A rocking actuator hangs between two plates on stainless pivots, one at each side. Between actuator and plate is a gap of 1.0 mm. This part fills it, so that the actuator stays central and its aluminium never rubs on the plate.

It is fixed on the pivot's shoulder, which is 3.62 mm across and starts at the actuator's surface, 0.8 mm long. The plate's face is anodised aluminium; its pivot hole measures 3.4 mm over the broken edge. The motion is 3.3° of rocking at each swing of the landing gear, with light side load and some grease. Make 2,000 a year.

A plain ring is enough, and brass C360 runs well on anodised aluminium with little grease. It is drilled, reamed and parted from bright 5 mm bar, so the outside needs no cutting.

The 3.6 mm bore gives 0.02 mm of interference on the shoulder. One end of the bore has a 0.1 mm lead-in, and that end goes on first.

The length is 0.95 mm, which leaves 0.05 mm beside the plate: free to rock, with little sideways shake. At 5 mm across, the ring bears on the plate over a band 0.7 mm wide, entirely outside the hole's broken edge.

The model, in build123d:

```python
"""Pivot collar. It is pressed on the pivot's shoulder, its lead-in (at z = 0) toward the actuator."""

from build123d import *

PLATE_GAP = 20
RUNNING_PLAY = 0.05
HOUSING_D = 18
SEAM = 0.1  # lead-in of the bore
COLLAR_D, COLLAR_BORE = 5, 3.6
COLLAR_L = (PLATE_GAP - HOUSING_D) / 2 - RUNNING_PLAY
ABOVE = (Align.CENTER, Align.CENTER, Align.MIN)


def ring(outside, bore, length):
    with BuildPart() as part:
        Cylinder(outside / 2, length, align=ABOVE)
        Hole(bore / 2)
    return part.part


with BuildPart() as collar:
    add(ring(COLLAR_D, COLLAR_BORE, COLLAR_L))
    chamfer(collar.edges().filter_by(GeomType.CIRCLE).group_by(Axis.Z)[0].sort_by(SortBy.RADIUS)[0], SEAM)

result = collar.part
```
